A robot stands on a welded steel box, and this part closes the box and carries the robot. Datum: centre of the box, x across, y along.

- Below: four walls of 12 mm plate, 960 x 1,180 mm outside, welded to it.
- Above: the robot's base, centred at (0, 150). It is 760 mm square, with a box 360 mm wide that reaches back to y = -330.
- Base bolts: eight M20 at (±335, ±255) and (±255, ±335) from the base's centre. Two 16 mm dowels at (-216, 352) and (216, -352) from it.
- Hands must reach cables and screws under the base, within 170 mm of its centre.
- Load: 1,670 kg, a tilting moment of about 10 kN m, and a twist of 36 kN m if the robot hits its end stop.
- The base needs a flat seat, although welding warps the box.
- Indoors, scale dust. Up to 1,500 a year.

The plate must hold threads, stay weldable and end up flat. I take 25 mm S235, laser-cut to the box's 960 x 1,180 mm.

Welding comes first, then facing. A seat of 790 x 890 mm is milled 1.5 mm deep, which leaves 15 mm round the base and its rear box. The remaining 23.5 mm gives the M20 threads 1.2 diameters, so no nuts are needed inside the box.

The bolts lie 421 mm from the base's centre. In a crash each takes 36,000 / (8 x 0.421) = 10.7 kN across. Bolt and dowel holes are made after welding, from a jig, so that heat cannot shift them.

A 360 mm square window with 120 mm corners lets hands and cables through under the base. Eight 7 mm holes along the long edges screw the work to its fixture.

The model, in build123d:

```python
"""Top plate."""

import math
from typing import NamedTuple
from build123d import *

X, Y, Z = Vector(1, 0, 0), Vector(0, 1, 0), Vector(0, 0, 1)


class Bore(NamedTuple):
    """A round seat or face, cut from top down to floor round a cored hole, or round an island that stays.
    Seats that are in line are only roughed from their own sides, and finished together."""
    name: str
    on: Plane
    d: float
    floor: float
    top: float
    cored: float = 0
    island: float = 0
    lead: float = 0
    in_line: bool = False


class Pocket(NamedTuple):
    """A flat floor in its plane, w by h with corners of radius r, cleared up to top."""
    name: str
    on: Plane
    w: float
    h: float
    top: float
    r: float = 25


class Holes(NamedTuple):
    """Holes that go down from their plane; above it, each is spot-faced sink_d wide up to sink."""
    name: str
    on: Plane
    spots: list
    d: float
    depth: float
    kind: str = "drill"
    through: bool = True
    sink: float = 0
    sink_d: float = 0
    screw: int = 0
    fine: float = 0


SCREWS = {3: (0.5, 3.4, 6.5, 5.5, 2.5), 4: (0.7, 4.5, 8, 7, 3), 5: (0.8, 5.5, 10, 8.5, 4), 6: (1, 6.6, 11, 10, 5),
          8: (1.25, 9, 15, 13, 6), 10: (1.5, 11, 18, 16, 8), 12: (1.75, 13.5, 20, 18, 10),
          16: (2, 17.5, 26, 24, 14), 20: (2.5, 22, 40, 30, 17)}
TAP_RUNOUT = 2  # pitches of core hole under a blind thread


def four(u, v):
    return [(u, v), (-u, v), (-u, -v), (u, -v)]


def oblong(w, h, r, u=0, v=0):
    return [(u + a, v + b, r) for a, b in four(w / 2, h / 2)]


def level(z, x=0, y=0, way=1):
    """A plane that looks up, or down."""
    return Plane((x, y, z), X, Z * way)


def tapped(name, on, spots, size, depth, through=False, sink=0, sink_d=0):
    return Holes(name, on, spots, size, depth, "tap", through, sink, sink_d, size)


TOOLING_D = 7  # holes by which the work is screwed to its fixture
STAND_W = 960
STAND_L = 1180
STAND_Y = -150
TOP_T = 25
ANCHORS, BASE_DOWELS, SEAT_T = four(335, 255) + four(255, 335), [(352, 216), (-352, -216)], TOP_T - 1.5
TOP_TOOLING = Holes("tooling holes", level(TOP_T), four(440, 550) + four(440, 180), TOOLING_D, TOP_T)
TOP_CUTS = [Pocket("base seat", level(SEAT_T, 0, -STAND_Y - 50), 790, 890, TOP_T - SEAT_T + 1, 16),
            tapped("base bolts", level(SEAT_T, 0, -STAND_Y), ANCHORS, 20, SEAT_T, True),
            Holes("dowels", Plane((0, -STAND_Y, SEAT_T), Y, Z), BASE_DOWELS, 16, SEAT_T, "ream")]


def outline(corners, on=Plane.XY):
    """A face through corners (u, v, radius), which looks along the plane's normal."""
    if sum(a[0] * b[1] - a[1] * b[0] for a, b in zip(corners, corners[1:] + corners[:1])) < 0:
        corners = corners[::-1]
    points, bends = [Vector(u, v) for u, v, _ in corners], []
    for k, (here, (_, _, r)) in enumerate(zip(points, corners)):
        back, ahead = (points[k - 1] - here).normalized(), (points[(k + 1) % len(points)] - here).normalized()
        half = math.radians(back.get_angle(ahead)) / 2
        leg, crown = r / math.tan(half), r / math.sin(half) - r
        bends.append([here + back * leg, here + (back + ahead).normalized() * crown, here + ahead * leg] if r else [here])
    edges = []
    for bend, following in zip(bends, bends[1:] + bends[:1]):
        if len(bend) == 3:
            edges.append(Edge.make_three_point_arc(*bend))
        edges.append(Edge.make_line(bend[-1], following[0]))
    return on * Face(Wire(edges))


def prism(corners, on, low, high, edge=0):
    """An outline drawn out square between two heights over its plane, with both rims rounded."""
    with BuildPart() as body:
        extrude(outline(corners, on.offset(low)), high - low)
        if edge:
            fillet(body.faces().filter_by(on).edges(), edge)
    return body.part


def spun(corners, on=Plane.XY):
    """A half section (radius, height, fillet) revolved about the plane's normal."""
    return Solid.revolve(outline(corners, Plane(on.origin, on.x_dir, -on.y_dir)), 360, Axis(on.origin, on.z_dir))


def contour(steps, start):
    """The points (radius, z) along a list of steps."""
    points = []
    for d, end, *last in steps:
        points += [(d / 2, start), ((last or [d])[0] / 2, end)]
        start = end
    return points


def pitch_of(holes):
    return holes.fine or SCREWS[holes.d][0]


def waste(cut):
    """The solids that a machined feature takes away."""
    if isinstance(cut, Pocket):
        return [prism(oblong(cut.w, cut.h, min(cut.r, cut.h / 2 - 0.01)), cut.on, 0, cut.top)]
    if isinstance(cut, Bore):
        inner, r = cut.island / 2, cut.d / 2
        mouth = [(r, -cut.lead, 0), (r + cut.lead + cut.top, cut.top, 0)] if cut.lead else [(r, cut.top, 0)]
        return [spun([(inner, cut.floor, 0), (r, cut.floor, 0), *mouth, (inner, cut.top, 0)], cut.on)]
    steps = [(cut.d, 0)] * bool(cut.d) + [(cut.sink_d, cut.sink)] * bool(cut.sink)
    bottom = -cut.depth
    if cut.kind == "stepped":
        steps[:1] = [(cut.d, 0.3 * (cut.d - cut.sink_d)), (cut.d, 0, cut.sink_d)]
    if "tap" in cut.kind and not cut.through:
        steps.insert(0, (cut.d - pitch_of(cut), bottom))
        bottom -= TAP_RUNOUT * pitch_of(cut)
    half = [(r, z, 0) for r, z in dict.fromkeys([(0, bottom), *contour(steps, bottom), (0, cut.sink)])]
    return [spun(half, Plane(cut.on.from_local_coords(spot), cut.on.x_dir, cut.on.z_dir)) for spot in cut.spots]


def machine(cuts):
    """Takes the features off the part that is being built."""
    for cut in cuts:
        add(waste(cut), clean=cut is cuts[-1], mode=Mode.SUBTRACT)


TOP_PLATE, TOP_WINDOW = oblong(STAND_W, STAND_L, 3), oblong(360, 360, 120, 0, -STAND_Y)
corners = TOP_PLATE
thickness = TOP_T
cuts = [TOP_TOOLING, *TOP_CUTS]
windows = [TOP_WINDOW]

with BuildPart() as piece:
    extrude(outline(corners), thickness)
    for window in windows:
        extrude(outline(window), thickness, mode=Mode.SUBTRACT)
    machine(cuts)

result = piece.part
```
